This plate closes the top of a walking robot's frame and carries its electronics; we build five a year. Measured from its middle (x across, y to the rear), it lies on six hip blocks with M3 threads at x = ±60.75, y = -140, 0 and 140, each ±13.5 mm. It also holds the six hip servos by M2.5 corner threads at x = ±68, ±11 mm from the same rows. A 24 mm wide fork turns just above each servo about x = ±100. Boards need posts on 82 x 84 mm about (0, -120), 90.4 x 95 about (0, 0), 74 x 40 about (0, 82), 57 x 46 about (-17, 138) and 23 x 46 about (33, 138), and a sensor needs screws at (±18, 0). The battery's connector, 16 x 8.2 mm, hangs from its board down through the plate at (-22, 80). Two tracking markers have 19 mm bases, taped to the plate at (±76.5, 0). Leg looms of 4.2 mm come up at x = ±54.5, where cover lugs also stand at y = ±70. A middle hip presses inward with 109 N.

Everything here is a hole pattern in one plane, so it is 2 mm 5052 sheet, laser-cut.

Six tabs reach out over the servos and end at x = ±87. The middle two seat the markers, whose bases reach to 86. The fork sweeps 12 mm about its axis at 100, so it passes the tab by 1 mm. Between the hips the plate narrows to 103 mm. That leaves the looms a way up and keeps the edge 3 mm inside the cover's lugs.

Windows take out weight, and the one about (0, 82) also lets the battery's connector through, but a band 34 mm wide stays between the middle hips. It carries their 109 N at under 2 MPa and gives the sensor its seat.

Twenty 4.2 mm holes take clinched posts and two more take clinch nuts, since the sheet is too thin for good M3 threads. The servo screws get 2.9 mm holes, because a second piece lies between the two patterns. Four 4 mm holes let ties hold the looms down.

The model, in CadQuery:

```python
"""Deck plate. Its six tabs lie on the hip servos; the waist between them lets the leg leads up."""

import cadquery as cq


def grid(dx, dy, x=0, y=0):
    """The four corners of a hole pattern dx by dy about (x, y)."""
    return [(x + i * dx / 2, y + j * dy / 2) for i in (-1, 1) for j in (-1, 1)]


SHEET = 2
CLEAR = {2: 2.2, 2.5: 2.7, 3: 3.4, 4: 4.3}
LOOSE_HOLE = 2.9  # M2.5, where a bend or a second piece lies between the holes
CLINCH_HOLE = 4.2
SERVO_L = 46.5
SERVO_W = 28.5
SERVO_NOSE = 11.25
SERVO_TAIL = SERVO_L - SERVO_NOSE
BOLT_BACK = -32
BOLT_Y = 11
HIP_X, HIP_PITCH = 100, 140
TIE_HOLE = 4
ROWS = (-HIP_PITCH, 0, HIP_PITCH)
MOUNT_T = 8
MOUNT_W = 34
MOUNT_SCREW_Y = 13.5
MOUNT_X = HIP_X - SERVO_TAIL
MOUNTS = [(s * (MOUNT_X - MOUNT_T / 2), y) for s in (-1, 1) for y in ROWS]
MOUNT_SCREWS = [(x, y + j * MOUNT_SCREW_Y) for x, y in MOUNTS for j in (-1, 1)]
DECK_W, DECK_L, TAB_END = 103, 336, 87
DECK_WINDOWS = [(0, -120, 66, 70), (0, -62, 76, 22), (0, -28, 70, 24), (0, 35, 66, 34), (0, 82, 66, 34), (-17, 138, 44, 36), (33, 138, 14, 32)]
CONTROL_AT = (0, -120)
CONTROL_HOLES = (82, 84)
CONTROL_POST = 8
POWER_AT = (0, 82)
POWER_HOLES = (74, 40)
COMPUTER_HOLES = (90.4, 95)
COMPUTER_POST = 20
IMU_HOLES = 36
CONVERTER_POST = 6
SERVO_SUPPLY_AT = (-17, 138)
SERVO_SUPPLY_HOLES = (57, 46)
COMPUTER_SUPPLY_AT = (33, 138)
COMPUTER_SUPPLY_HOLES = (23, 46)
HARNESS_TIE_X = 44
HARNESS_TIE_Y = (-56, 70)
HARNESS_TIES = [(s * HARNESS_TIE_X, y) for y in HARNESS_TIE_Y for s in (-1, 1)]
TAB_SCREWS = [(s * (HIP_X + BOLT_BACK), y + j * BOLT_Y) for s in (-1, 1) for y in ROWS for j in (-1, 1)]
POSTS = {CONTROL_POST: grid(*CONTROL_HOLES, *CONTROL_AT), COMPUTER_POST: grid(*COMPUTER_HOLES),
         CONVERTER_POST: grid(*SERVO_SUPPLY_HOLES, *SERVO_SUPPLY_AT) + grid(*COMPUTER_SUPPLY_HOLES, *COMPUTER_SUPPLY_AT) + grid(*POWER_HOLES, *POWER_AT)}
IMU_SCREWS = [(i * IMU_HOLES / 2, 0) for i in (-1, 1)]

row_points = [(0, y) for y in ROWS]
deck = (
    cq.Workplane("XY")
    .rect(DECK_W, DECK_L)
    .extrude(SHEET)
    .pushPoints(row_points)
    .rect(2 * MOUNT_X + 2, MOUNT_W + 2)
    .extrude(SHEET)
    .pushPoints(row_points)
    .rect(2 * TAB_END, SERVO_W + 1)
    .extrude(SHEET)
)
deck = deck.edges("|Z").filter(lambda e: abs(abs(e.Center().x) - MOUNT_X - 1) > 0.1).fillet(4)
deck = deck.edges("|Z").filter(lambda e: abs(abs(e.Center().x) - MOUNT_X - 1) < 0.1).fillet(1.5)

for x, y, width, length in DECK_WINDOWS:
    window = cq.Workplane("XY").center(x, y).rect(width, length).extrude(SHEET).edges("|Z").fillet(6)
    deck = deck.cut(window)

for points, hole in ((MOUNT_SCREWS, CLEAR[3]), (TAB_SCREWS, LOOSE_HOLE), (HARNESS_TIES, TIE_HOLE), (sum(POSTS.values(), IMU_SCREWS), CLINCH_HOLE)):
    holes = cq.Workplane("XY").pushPoints(points).circle(hole / 2).extrude(SHEET)
    deck = deck.cut(holes)

result = deck
```
